- A hanging link in a robot's right flank. A rod swings it through nearly 90°, and it carries the front pivot of the arm that moves the mop pad.
- Datum: its own swing axis; y ahead, z up, x outboard from the supporting frame's outer face, in mm.
- Frame: a bore from x 0 to −5.6, open at both ends. It is 5.7 across at x 0 and narrows by 0.6° a side to 5.58.
- Rod: a 3 mm pin at y 17, z −24; the rod's inner face is at x 4. It pushes or pulls with 39 N when the drive stalls, and harder near the crank's dead point.
- Pad arm: a 3 mm pin at y 27.5, z −43; the arm's eye begins at x 4.1. Both pins have knurled tips and must stay fast in this part.
- A crank hub of radius 5 turns at y −47, z −25, in the same plane. At full swing the arm's pin comes within 11.7 of its axis.
- Some water and dust; 300,000 a year.

With a journal, two pin seats and a flat link in one small piece, die-cast zinc saves joining a shaft to a plate.

The link is 3.2 mm thick and stands 0.4 mm off the frame. A 9 mm shoulder round the journal does the rubbing. The journal is 5.6 mm across at the shoulder and tapers with its bore, to 5.48 mm at its end, so the play stays at 0.1 mm. It is 0.15 mm longer than its bore with the shoulder's gap, so a washer and screw on its end hold it without clamping.

Low bosses bring the pin seats out to within 0.05 mm of rod and arm. Their 2.96 mm holes grip the pins.

The arm's end is rounded to a radius of 4, which leaves about 2.7 mm to the crank's hub at full swing. The rod's 39 N becomes 39 × 29.4 / 51 = 22 N at the arm's pin. Its moment of 490 N·mm at the rod pin bends an 8 mm wide link at about 14 MPa, which leaves ample margin for the dead point.

CAD program (FreeCAD, mm):

```python
"""Rocker right."""

import FreeCAD as App
import Part
from FreeCAD import Vector
import math

DRAFT = 1.0
SLIGHT = 0.6
PILOT = 2.3
ROCKER_PIVOT, ROD_PIN, ARM_PIVOT = (5.5, 73.5), (22.5, 49.5), (33, 30.5)
PIN_D = 3
ROCKER_JOURNAL = 5.6
FRAME_X = (141.4, 143.4)
ROCKER_X = (143.8, 147)
ROD_X = (147.4, 148.6)
PAD_ARM_X = (149.2, 151.7)
FRAME_BOSS_X = 137.8


def polar(r, angle, centre=(0, 0)):
    return centre[0] + r * math.cos(math.radians(angle)), centre[1] + r * math.sin(math.radians(angle))


def heading(a, b):
    return math.degrees(math.atan2(b[1] - a[1], b[0] - a[0]))


def hull(x, *circles):
    """The belt at x round (centre, radius) pairs that are listed anticlockwise."""
    leave = [heading(a, b) - math.degrees(math.acos((ra - rb) / math.dist(a, b))) for (a, ra), (b, rb) in zip(circles, circles[1:] + circles[:1])]
    arcs = []
    for (centre, r), start, end in zip(circles, leave[-1:] + leave[:-1], leave):
        sweep = (end - start) % 360
        arcs.append([Vector(x, *polar(r, start + sweep * t, centre)) for t in (0, 0.5, 1)])
    edges = []
    for arc, following in zip(arcs, arcs[1:] + arcs[:1]):
        edges.append(Part.Arc(*arc).toShape())
        edges.append(Part.LineSegment(arc[2], following[0]).toShape())
    return Part.Wire(edges)


def disc(d, at, start, end, taper=0):
    """A round of diameter d at start, extruded along x to end and narrowing by the draft on the way."""
    height = abs(end - start)
    base, way = Vector(start, *at), Vector(math.copysign(1, end - start), 0, 0)
    if taper:
        return Part.makeCone(d / 2, d / 2 - height * math.tan(math.radians(taper)), height, base, way)
    return Part.makeCylinder(d / 2, height, base, way)


GRIP = PIN_D - 0.04
HUB_X = (ROD_X[0] + 0.1, PAD_ARM_X[1] - 0.8)


def make_rocker_right():
    """Hangs by its journal in the flank frame and carries the pad arm's front end.

    Drawn in the robot's coordinates: the swing axis is at y 5.5, z 73.5, and the frame's outer face at x 143.4.
    """
    (x0, x1), end = ROCKER_X, FRAME_BOSS_X - 0.1
    inset = (x1 - x0) * math.tan(math.radians(DRAFT))
    plate = Part.makeLoft([
        hull(x, (ROCKER_PIVOT, 4.8 - d), (ARM_PIVOT, 4 - d), (ROD_PIN, 4.5 - d))
        for x, d in ((x0, 0), (x1, inset))
    ], True, True)
    rocker = plate.multiFuse([
        disc(9, ROCKER_PIVOT, x0, FRAME_X[1] + 0.05),
        disc(ROCKER_JOURNAL, ROCKER_PIVOT, FRAME_X[1] + 0.05, end, SLIGHT),
        disc(6.5, ROD_PIN, x1, ROD_X[0] - 0.05),
        disc(7.5, ARM_PIVOT, x1, HUB_X[0] - 0.05),
    ]).removeSplitter()
    for place in (ROD_PIN, ARM_PIVOT):
        rocker = rocker.cut(disc(GRIP, place, x0, HUB_X[0]))
    rocker = rocker.cut(disc(PILOT + 0.25, ROCKER_PIVOT, end, x1, SLIGHT))
    return rocker.removeSplitter()


result = make_rocker_right()
Part.show(result)
```
